Two joints at a rescue buoy's hatch must keep sea water out of the hull. In the first, the flange of a battery well lies on the hull's seat. In the second, the hatch rim lies on that flange. One gasket design should serve both, so we need 2,000 a year.

From the hatch's centre:
- the hull's opening is 190 mm across;
- the well's tub passes through it with 188 mm outside diameter;
- the flange is 238 mm across;
- twelve M4 screws stand on a 204 mm circle, the first at 15°, evenly spaced.

Round every screw, in both joints, a solid stop 8 mm across and 1.5 mm high sets the gap. The hull is a hollow plastic moulding, so its seat is not perfectly flat and can't take high clamping forces. The joint is opened only for repairs.

An uneven seat and light clamping call for a soft seal, so I take closed-cell EPDM sponge, die-cut from sheet. At 2.4 mm free thickness the 1.5 mm stops squeeze it by 37%. That fills small waves in the hull, and the screws tighten onto solid material and not onto foam.

The ring is 189 mm inside, 0.5 mm clear of the well's tub all round, and 224 mm outside, well within the flange. The holes are 7.7 mm for 8 mm stops. The sponge grips the stops, which holds the ring in place during assembly and closes the way round each screw.

From hole to inner edge 3.7 mm of sponge remain, and 6.2 mm to the outer edge. The ring is flat and symmetrical, so it can't be fitted wrong way up.

The model, in FreeCAD:

```python
"""Rim gasket."""

from math import cos, radians, sin

import FreeCAD as App
import Part
from FreeCAD import Vector

GASKET = 2.4
GASKET_GRIP = 0.96  # a gasket's hole, as a share of the stop that stands in it
RIM_SCREW_R = 102
RIM_SCREWS = 12
WELL_WALL = 2.5
WELL_R = 91.5
RIVET_NUTS = {3: (5, 6.5, 14), 4: (6, 8, 15), 5: (7, 9, 18)}


def discs(d, thickness, places=((0, 0),)):
    return [Part.makeCylinder(d / 2, thickness, Vector(x, y, 0)) for x, y in places]


def circle_of(r, count, start=0):
    return [(r * cos(radians(start + 360 * k / count)), r * sin(radians(start + 360 * k / count))) for k in range(count)]


RIM_HOLES = circle_of(RIM_SCREW_R, RIM_SCREWS, 15)

outline = discs(2 * (RIM_SCREW_R + 10), GASKET)[0]
well = discs(2 * (WELL_R + WELL_WALL + 0.5), GASKET)
screws = discs(GASKET_GRIP * RIVET_NUTS[4][1], GASKET, RIM_HOLES)

result = outline.cut(well + screws)
Part.show(result)
```
